You are designing the first impeller of a two-stage axial fan, which runs at 15,800 rpm in air from -20 to +60 °C. Heights are from the joint between the two stages, positive toward the incoming air.

It is carried by a motor cup 18 mm in diameter, which runs from 6.8 to 26.6 mm. The housing's bore is 37.3 mm at the joint and 37.9 mm at 30 mm, where the housing ends. Fixed vanes and a 22 mm hub stand up to 3.2 mm. Air comes in from the 30 mm end, and the impeller turns anticlockwise seen from there.

Each impeller is balanced on its own motor to G6.3, by adding putty in two planes. The plastic must be V-0. Volume is 100,000 a year, so the tool should be simple.

Glass-filled PBT, V-0, keeps its shape in hot air and moulds to size. The five blades each wrap 62° of the 72° available, so none covers the next along the axis and the mould opens straight, without slides.

Tips at 36.7 mm diameter clear the tapered bore by 0.36 to 0.54 mm. The blades are at most 1.6 mm thick at the tip and about 2.5 at the root, measured along the axis, and steepen toward the edge where the air leaves.

The hub is 22 mm across, in line with the fixed one behind it, and starts at 4 mm to leave 0.8 mm of running gap. Its bore is 18.06 mm at the closed end, a slip fit that is bonded and squared by the cup's end face.

For balancing there is a groove 1.1 mm deep in the nose, and room inside the skirt at the other end. These are the two planes.

The part in CadQuery (millimetres):

```python
"""Inlet impeller."""

import math
import cadquery as cq

FAN = 40
INLET_L = 30
TIP_D = 36.7
HUB_D = 22
CUP_D = 18
BOND = 0.06
SKIRT_Z = 4
CUP_Z = 6.8
NOSE_GAP = 1
NOSE_T = 2.4
PUTTY_R, PUTTY_DEEP, SKIRT_R = (7.3, 8.9), 1.1, 9.5  # the groove in the nose and the inside of the skirt take balancing putty
INLET_BLADES = (5, 62, 18)


def camber(blades, enters_low):
    """Angle and height along a blade, from the skirt to the nose. It steepens toward the edge where the air leaves."""
    _, wrap, rise = blades
    bow = -0.25 if enters_low else 0.25
    return [(wrap * s, SKIRT_Z + 1.5 + rise * (s + bow * s * (1 - s))) for s in (k / 6 for k in range(7))]


def radial(angle):
    c, s = math.cos(math.radians(angle)), math.sin(math.radians(angle))
    return cq.Plane(origin=(0, 0, 0), xDir=(c, s, 0), normal=(s, -c, 0))


def hub_bore(length):
    """The seat of the rotor cup, which is bonded over its whole length and squared by its end face."""
    seat, end = (CUP_D + BOND) / 2, length - NOSE_GAP - NOSE_T
    mouth = seat + (end - CUP_Z) * math.tan(math.radians(0.8))
    return (
        cq.Workplane("XZ")
        .polyline([(0, SKIRT_Z), (SKIRT_R, SKIRT_Z), (SKIRT_R - 0.08, CUP_Z - 0.4), (mouth, CUP_Z), (seat, end), (0, end)])
        .close()
        .revolve(360, (0, 0, 0), (0, 1, 0))
        .edges(">Z")
        .fillet(0.4)
    )


def under_blade(blades, enters_low):
    """The space between the middle of a blade and the skirt, which the core of the mould fills."""
    line, radii = camber(blades, enters_low), (HUB_D / 2 - 1, FAN)
    sections = [
        cq.Workplane(radial(angle))
        .polyline([(radii[0], 0), (radii[1], 0), (radii[1], z), (radii[0], z)])
        .close()
        .val()
        for angle, z in line
    ]
    space = cq.Workplane(obj=cq.Solid.makeLoft(sections))
    for (angle, z), way in ((line[0], -blades[1]), (line[-1], blades[1])):  # both ends lean
        lean = (
            cq.Workplane("YZ")
            .workplane(offset=radii[0])
            .polyline([(0, 0), (math.copysign(0.06 * z, way), 0), (0, z)])
            .close()
            .extrude(radii[1] - radii[0])
            .rotate((0, 0, 0), (0, 0, 1), angle)
        )
        space = space.union(lean)
    return space


length = INLET_L
blades = INLET_BLADES
enters_low = False

nose, hub = length - NOSE_GAP, HUB_D / 2
sections = [
    cq.Workplane(radial(angle))
    .polyline([(hub - 0.8, z - 1.3 * full), (TIP_D / 2, z - 0.8 * full), (TIP_D / 2, z + 0.8 * full), (hub - 0.8, z + 1.3 * full)])
    .close()
    .val()
    for (angle, z), full in zip(camber(blades, enters_low), (0.6, 0.85, 0.97, 1, 0.97, 0.85, 0.6))
]
blade = cq.Workplane(obj=cq.Solid.makeLoft(sections))

# under the blades, the hub's draft runs the other way
relief = under_blade(blades, enters_low).cut(cq.Workplane(obj=cq.Solid.makeCone(hub - 0.7, hub - 0.25, nose)))

groove = [(PUTTY_R[1] + 0.1, nose), (PUTTY_R[1], nose - PUTTY_DEEP), (PUTTY_R[0], nose - PUTTY_DEEP), (PUTTY_R[0] - 0.1, nose)]
impeller = (
    cq.Workplane("XZ")
    .polyline([(0, SKIRT_Z), (hub, SKIRT_Z), (hub - 0.25, nose), *groove, (6, nose), (5.4, nose - 0.7), (2.4, nose - 0.7), (1.8, nose), (0, nose)])
    .close()
    .revolve(360, (0, 0, 0), (0, 1, 0))
    .edges(cq.selectors.RadiusNthSelector(-2))  # the outer rim of the nose
    .fillet(1.4)
)
turns = [360 / blades[0] * k for k in range(blades[0])]
for turn in turns:
    impeller = impeller.cut(relief.rotate((0, 0, 0), (0, 0, 1), turn))
for turn in turns:
    impeller = impeller.union(blade.rotate((0, 0, 0), (0, 0, 1), turn))

result = impeller.cut(hub_bore(length))
```
